At each large joint of a robot arm, one housing turns against the next at up to 180°/s, and the gap between them must keep out dust and splashes (IP54) from 0 to 50 °C. A PTFE ring, 0.5 mm thick and 100.4 mm in the bore, rubs on the turning face. We need the part behind it that keeps it pressed there, lightly, while the PTFE wears and the faces vary by about 0.1 mm.

The room is a step round the fixed side: its floor lies 1.85 mm from the turning face, its neck is 100.2 mm across, and the bore around it is 107 mm. We use 9,000 a year.

With the PTFE ring in place, 1.35 mm of height is left. I fill it with a ring of soft closed-cell silicone foam, which does not soak up water, that is 2 mm thick when free, so it is squeezed by 0.65 mm, about a third. If the PTFE loses 0.2 mm and the faces are 0.1 mm apart from nominal, 0.35 mm of squeeze remains, if the sheet is a full 2 mm and the foam springs back fully. Sheet of 1.8 mm starts with 0.45 mm of squeeze; if a tenth of that is lost as set, about 0.1 mm remains after the same wear and variation. So the sheet must be ordered at no less than 1.8 mm, with a compression set of at most 10% at 70 °C. Solid rubber squeezed by a third would press far harder and brake the joint.

The ring is 100.4 mm inside and 106.8 mm outside. That leaves 0.1 mm to the neck and to the bore, so it drops in without being stretched or folded, and its 3.2 mm width keeps it from rolling over.

A flat ring with square edges can be cut from 2 mm sheet on a steel-rule die. It needs no mould, and the sheet itself sets the thickness.

CAD program (OpenSCAD, mm):

```openscad
// Large form ring.

$fn = 192;

LARGE_SEAM_BORE = 53.5;
FORM_RING = 2;
FORM_WIDE = 3.2;

eps = 0.01;

inner = LARGE_SEAM_BORE - FORM_WIDE - 0.1;
outer = LARGE_SEAM_BORE - 0.1;

difference() {
    cylinder(r = outer, h = FORM_RING);
    translate([0, 0, -eps])
        cylinder(r = inner, h = FORM_RING + 2 * eps);
}
```
